Ten times a year we need the block from which a small lift's upright ball screw hangs, in a pair of angular-contact bearings 10 × 26 × 16 mm. From the screw's axis, the supporting mast is a 10 mm aluminium plate lying 10 to 20 mm in front, and its top edge offers two lands, from 24 to 88 mm on each side of the middle; a 5 mm motor plate lies on the block and closes the bearings' seat, and two rubber stops, 16 mm across with M4 studs, hang below at 33 mm to each side and 11 mm behind. The drive can pull the screw down with 2400 N at its peak, indoors and dry.

The screw hangs 10 mm behind the mast's rear face, so the block has to bridge the mast's slot and resist tipping backwards. I mill it from 20 mm of 6061, 160 mm wide over the mast and narrowing to 80 mm at the back, behind the stops.

The bearing seat is bored 26 mm wide and 16 mm deep, so the bearings end flush under the motor plate. Below them a 4 mm ledge carries the thrust: 2400 / (π × 26 × 4) = 7 MPa in shear.

Four M5 screws go down into the mast's edge at 34 and 72 mm from the middle. Tipping about the mast's rear face loads them with 2400 × 10 / 5 = 4800 N, or 1200 N each, well within an M5's preload. Two slip-fit dowel holes at 53 mm place the bore.

Tapped M4 holes take the motor plate's rear screws from above and the stops from below.

CAD program (CadQuery, mm):

```python
"""Screw head block. The ball screw hangs from its pair of angular-contact bearings.

x runs across, y to the rear and z up. The screw's axis stands at x = 0, y = 185, and the mast's top edge lies at z = 422."""

import cadquery as cq

PITCH = {3: 0.5, 4: 0.7, 5: 0.8, 6: 1.0, 8: 1.25, 12: 1.75}
CLEAR = {3: 3.4, 4: 4.5, 5: 5.5, 6: 6.6, 8: 9}
DOWEL_D = 5
SLIP = DOWEL_D + 0.02
BOGIE_FOOT = 35
MAST_Y = (165, 175)
MAST_Z = (BOGIE_FOOT, 422)
MAST_TOP_SCREW_X = (34, 72)
HEAD_DOWEL_X = 53
SCREW_Y = 185
TOP_STOP_AT = (33, 196)
HEAD_Z = (MAST_Z[1], MAST_Z[1] + 20)
BLOCKS_BACK = 208
THRUST_D = 26
THRUST_W = 16
MOTOR_PLATE_SCREW = (22, 200)
UP = 1
DOWN = -1
SIDES = (1, -1)


def mirrored(half_outline):
    """An outline that is symmetric about its second axis, from its right half."""
    return [*half_outline, *[(-u, v) for u, v in reversed(half_outline)]]


def holes(body, face, points, out, d, depth):
    """Holes into a face."""
    return body.copyWorkplane(face).pushPoints(points).circle(d / 2).cutBlind(-out * depth)


def tapped(body, face, points, out, m, depth):
    """Blind tapped holes, drilled three pitches deeper than the thread."""
    body = holes(body, face, points, out, m, depth)
    return holes(body, face, points, out, m - PITCH[m], depth + 3 * PITCH[m])


MAST_TOP_HOLES = [(s * x, sum(MAST_Y) / 2) for x in MAST_TOP_SCREW_X for s in SIDES]


def pair(x, other):
    return [(s * x, other) for s in SIDES]


z0, z1 = HEAD_Z
bottom = cq.Workplane("XY", origin=(0, 0, z0))
top = cq.Workplane("XY", origin=(0, 0, z1))

part = (
    cq.Workplane("XY", origin=(0, 0, z0))
    .polyline(mirrored([(80, MAST_Y[0] - 1), (80, MAST_Y[1] + 4), (40, BLOCKS_BACK)]))
    .close()
    .extrude(z1 - z0)
    .edges("|Z")
    .fillet(3)
)
part = holes(part, top, [(0, SCREW_Y)], UP, THRUST_D - 4, z1 - z0)
part = holes(part, top, [(0, SCREW_Y)], UP, THRUST_D, THRUST_W)
part = part.faces(">Z").edges(cq.selectors.RadiusNthSelector(-1)).chamfer(0.5)
part = holes(part, top, MAST_TOP_HOLES, UP, CLEAR[5], z1 - z0)
part = holes(part, top, pair(HEAD_DOWEL_X, sum(MAST_Y) / 2), UP, SLIP, z1 - z0)
part = tapped(part, top, pair(*MOTOR_PLATE_SCREW), UP, 4, 8.5)
part = tapped(part, bottom, pair(*TOP_STOP_AT), DOWN, 4, 7.5)

result = part
```
